Bundles of cable and hose up to 12 mm thick run below a wafer scrubber's wash chamber, close to drives that move. We need a part that holds a bundle clear of them. It hangs from the underside of a 20 mm aluminium plate, and all depths are from that face. Nothing may come through the plate's top, because the tub lies on it. The nearby moving drives reach down to 164 mm, and the bundle should be held between 225 and 245 mm so that it can loop beneath them. Someone working there may tug a bundle sideways with 20 N. Water can drip on it. There are six in a machine, 240 a year, and they're fitted from below in a tight space.

A plain post with a threaded end does this, turned from 16 mm bright bar. Stainless 304 needs no coating under a wet chamber.

The M10 stud is 18 mm long, so it stays inside the 20 mm plate, and the post's full diameter seats against the plate's face. The post is 250 mm long. Two 4 mm cross holes near its end, at 228 and 240 mm, fall in the wanted band. They do two jobs: a bar through one tightens the post where a spanner would be awkward, and afterwards a cable tie goes through the pair.

The weakest section is the thread's relief, 7.75 mm across. A 20 N tug midway between the holes gives 20 × 234 = 4,680 N mm there, or about 102 MPa, half of what annealed 304 bears before it yields. The free end is chamfered by 1 mm.

CAD program (CadQuery, mm):

```python
"""Tie post, drawn upside down: z = 0 is the plate's underside, and z is the depth below it."""

import cadquery as cq

PITCH = {2.5: 0.45, 3: 0.5, 4: 0.7, 5: 0.8, 6: 1, 8: 1.25, 10: 1.5, 12: 1.75, 16: 2}
TIE_POST_L = 250
LOOP_ROD_D = 16
TIE_ROD_STUD = (10, 18)
TIE_ROD_HOLES, TIE_ROD_END = 12, 16  # pitch of the two holes in such a rod, and their middle from its end


def turned(*profile):
    """A closed profile of (diameter, z), revolved about z."""
    points = [(d / 2, z) for d, z in profile]
    return cq.Workplane("XZ").polyline(points).close().revolve(360, (0, 0), (0, 1))


def stud_end(d, length):
    """A turned thread below z = 0, with its relief and its chamfer."""
    pitch = PITCH[d]
    root = d - 1.5 * pitch
    return turned((0, -length), (root, -length), (d, 0.75 * pitch - length), (d, -2 * pitch), (root, -2 * pitch), (root, 0), (0, 0))


length = TIE_POST_L

rod = stud_end(*TIE_ROD_STUD).union(
    turned((0, 0), (LOOP_ROD_D, 0), (LOOP_ROD_D, length - 1), (LOOP_ROD_D - 2, length), (0, length))
)

# for a tommy bar, then for the tie
holes = (
    cq.Workplane("YZ")
    .center(0, length - TIE_ROD_END)
    .rarray(1, TIE_ROD_HOLES, 1, 2)
    .circle(4 / 2)
    .extrude(LOOP_ROD_D, both=True)
)

result = rod.cut(holes)
```
